- Left-handed propeller for a ducted underwater thruster: turning anticlockwise, seen from the outlet, it drives water out of the outlet.
- 30 a year, so no money for tooling.
- Duct: bore 158.
- Datum: the inlet end of the hub; z towards the outlet, mm.
- Steel sleeve, to be bonded in: 16 across and 25 long, with a flange of 32 from z 0 to 3.
- A drive pin, 4 across and 24 long, crosses the sleeve at z 4 and sticks out of it on both sides.
- A washer of 24 closes the outlet end at z 25.
- Duty: 2,400 rpm, 2.7 N m, up to 265 N; also run in reverse.
- Sea water with sand.

For 265 N the jet must leave at about √(265 / (1,025 x 0.0189)) = 3.7 m/s. A pitch of 105 mm at 40 turns a second advances 4.2 m/s, which leaves some slip.

The twisted blades would be slow to mill, and a mould doesn't pay for 30. Printing in PA12 powder makes blades and hub in one, without supports.

Three blades reach 155 mm, 1.5 mm clear of the duct. Their tips are square and 70 mm wide nominally, to keep the gap small along the whole tip. Thickness falls from 10 mm at the hub's surface to 3 mm, following the bending. Their elliptical sections work both ways.

The hub has a 16.2 mm bore and a recess for the flange. A slot 4.3 wide takes the pin's ends, so torque doesn't rest on the glue alone. In reverse the washer presses the nylon with 265 / 246 = 1.1 MPa.

CAD program (CadQuery, mm):

```python
"""Left propeller."""

from math import atan, degrees, pi
import cadquery as cq

PROP_D = 155
PROP_PITCH = 105
PROP_Z = 196
PROP_L = 25
PROP_PIN_Z = 200
BLADES = 3
PROP_PIN_D, PROP_PIN_L = 4, 24
PROP_SLEEVE_D = 16
PROP_FLANGE_D = 32
PROP_FLANGE_T = 3
PIN_SLOT_H = PROP_PIN_Z - PROP_Z + PROP_PIN_D / 2 + 0.5
BLADE_ROWS = ((11, 26, 11), (35, 40, 8), (58, 54, 5), (79, 70, 3))  # radius, chord, thickness


def make_right_propeller():
    """Three square-tipped blades of constant pitch, on a hub that is bonded over its sleeve and slotted for the ends of the drive pin."""
    sections = []
    for r, chord, thickness in BLADE_ROWS:
        ellipse = cq.Workplane("XY").ellipse(chord / 2, thickness / 2).val()
        place = cq.Location(cq.Plane.named("YZ", (r, 0, PROP_L / 2))) * cq.Location(
            (0, 0, 0), (0, 0, 1), degrees(atan(PROP_PITCH / (2 * pi * r)))
        )
        sections.append(cq.Face.makeFromWires(ellipse).moved(place).outerWire())
    disc = cq.Workplane("XY").cylinder(4 * PROP_L, PROP_D / 2).rotate((0, 0, 0), (0, 0, 1), 180)
    blade = cq.Workplane(obj=cq.Solid.makeLoft(sections)).intersect(disc)

    part = (
        cq.Workplane("XZ")
        .polyline([(0, 0), (41 / 2, 0), (30 / 2, PROP_L), (0, PROP_L)])
        .close()
        .revolve(360, (0, 0), (0, 1))
        .edges(">Z")
        .fillet(1.5)
    )
    for i in range(BLADES):
        part = part.union(blade.rotate((0, 0, 0), (0, 0, 1), 60 + i * 360 / BLADES))
    return (
        part.faces("<Z")
        .workplane(origin=(0, 0, 0))
        .cboreHole(PROP_SLEEVE_D + 0.2, PROP_FLANGE_D + 0.3, PROP_FLANGE_T)
        .cut(cq.Workplane("XY").box(PROP_PIN_L + 1, PROP_PIN_D + 0.3, 2 * PIN_SLOT_H))
    )


def make_left_propeller():
    return make_right_propeller().mirror("XZ")


result = make_left_propeller()
```
